Between a coil spring and the lower bearing of a pump spindle we need a piece that passes on the spring's 42 N. Measure downward from the bearing's underside. The bearing is a 608, 22 mm outside; push on its outer ring only. Bearing and piece share a 22.1 mm bore with a flat floor at 13.5. The spring stands on that floor, 20.5 mm outside, of 1.6 mm wire, and must be 11 mm long when fitted. The shaft's end turns inside it all: a 12 mm washer and an M6 nut, reaching down to 8. The bearing must be able to move 1 mm towards the floor. There is vacuum all round, and no lubricant but the bearing's grease. Yearly need: 3,000.

The spring has to end at 2.5 mm below the bearing to be 11 mm long, while the turning shaft end reaches down to 8 mm. So the piece is a cup: a flange on the spring, and a body that hangs down inside the coils round the nut. It is turned from stainless 304 bar, which needs no coating in vacuum.

The flange is 2.5 mm thick and 21.9 mm across, so it slides in the bore. Its top is cut back 0.8 mm inside 19 mm diameter and therefore touches only the outer ring. The body is 16.8 mm outside and guides the spring with 0.25 mm of play all round.

A 14 mm bore clears the washer by 1 mm, and its floor at 10 mm stays 2 mm from the shaft. The cup ends at 12.5 mm, which leaves the 1 mm of travel.

The model, in FreeCAD:

```python
"""Preload cup."""

import FreeCAD as App
import Part
from FreeCAD import Vector

BEARING_R = 11
LOWER_Z = 21
LIP_R = 9.5
SPRING_Z = 7.5
SPRING_L = 11
CUP_ROOM = 1
CUP_L = LOWER_Z - SPRING_Z - CUP_ROOM
CUP_FLANGE = LOWER_Z - SPRING_Z - SPRING_L
CUP = [(8, -CUP_L), (8.4, 0.4 - CUP_L), (8.4, -CUP_FLANGE), (BEARING_R - 0.05, -CUP_FLANGE), (BEARING_R - 0.05, 0)]
CUP_BORE = [(LIP_R, 0), (LIP_R, -0.8), (7, -0.8), (7, -10)]
outline = [(0, -CUP_L), *CUP, *CUP_BORE, (0, CUP_BORE[-1][1])]

points = [Vector(r, 0, z) for r, z in outline]
profile = Part.Face(Part.makePolygon(points + points[:1]))

result = profile.revolve(Vector(0, 0, 0), Vector(0, 0, 1), 360)
Part.show(result)
```
